Two straps hold a 51 kg battery down in the tray of a field tractor; this is one of them. Twenty a year.

Datum: the tray floor, and the battery's middle along its length.
- The battery is 500 mm long and 230 mm high. The strap crosses over it lengthwise.
- Two foam pads, 60 × 30 mm and 6 mm thick, lie between strap and battery, centred 205 mm from the middle. They should be squeezed to about 4 mm.
- M6 threads wait in the floor, 272 mm each side of the middle.
- Stay within 18 mm of the strap's centreline, clear of the carrying handles and a terminal, and within 288 mm of the middle, clear of a fuse block.
- At walking pace, bumps lift the battery with at most half its weight, shared by both straps.
- The strap comes off whenever the battery does.
- The box is closed but may be damp.

Half the battery's weight is 250 N, so each strap holds 125 N, or 63 N at each pad. The pads lie 46.5 mm inside the legs, which gives 2.9 Nm. A strip 30 mm wide and 2 mm thick sees about 145 MPa, within S235's yield. A much harder bump would bow it, which I accept at this speed.

The strap is laser-cut and bent four times into a hat. It is 501 mm wide inside, so each leg stands 0.5 mm from the battery and also keeps it from sliding lengthwise. The inside height is 234 mm, which squeezes the pads to 4 mm as the feet come down on the floor; nobody has to judge the tension.

The feet end 284.5 mm from the middle, and each has one 6.6 mm hole for its M6 screw. Feet are bent first, then the legs. Zinc plating protects the cut edges too.

The part in CadQuery (millimetres):

```python
"""Battery strap."""

import cadquery as cq

SIDES = (1, -1)  # left, right
CLEAR = {3: 3.4, 4: 4.5, 5: 5.5, 6: 6.6, 8: 9, 10: 11, 12: 13}
BATTERY = (500, 298, 230)
STRAP, STRAP_FOOT, STRAP_SCREW_X = (30, 2), 34, 272
PAD_ROOM = 4

width, thickness = STRAP
radius = 3
inner_half = BATTERY[0] / 2 + 0.5
outer_half = inner_half + thickness
height = BATTERY[2] + PAD_ROOM
top = height + thickness
end = inner_half + STRAP_FOOT

# hat section that stands on its feet
half = [
    (inner_half, height),
    (inner_half, 0),
    (end, 0),
    (end, thickness),
    (outer_half, thickness),
    (outer_half, top),
]
strap = (
    cq.Workplane("XZ")
    .polyline(half + [(-x, z) for x, z in reversed(half)])
    .close()
    .extrude(width / 2, both=True)
)

# inside of the bends
strap = (
    strap.edges("|Y")
    .filter(lambda e: abs(e.Center().x) < outer_half + 1 and 1 < e.Center().z < top - 1)
    .fillet(radius)
)

# outside of the bends
strap = (
    strap.edges("|Y")
    .filter(lambda e: abs(e.Center().x) < outer_half + 1 and not 1 < e.Center().z < top - 1)
    .fillet(radius + thickness)
)

# screw holes in the feet
holes = (
    cq.Workplane("XY", origin=(0, 0, -1))
    .pushPoints([(side * STRAP_SCREW_X, 0) for side in SIDES])
    .circle(CLEAR[6] / 2)
    .extrude(thickness + 2)
)

result = strap.cut(holes)
```
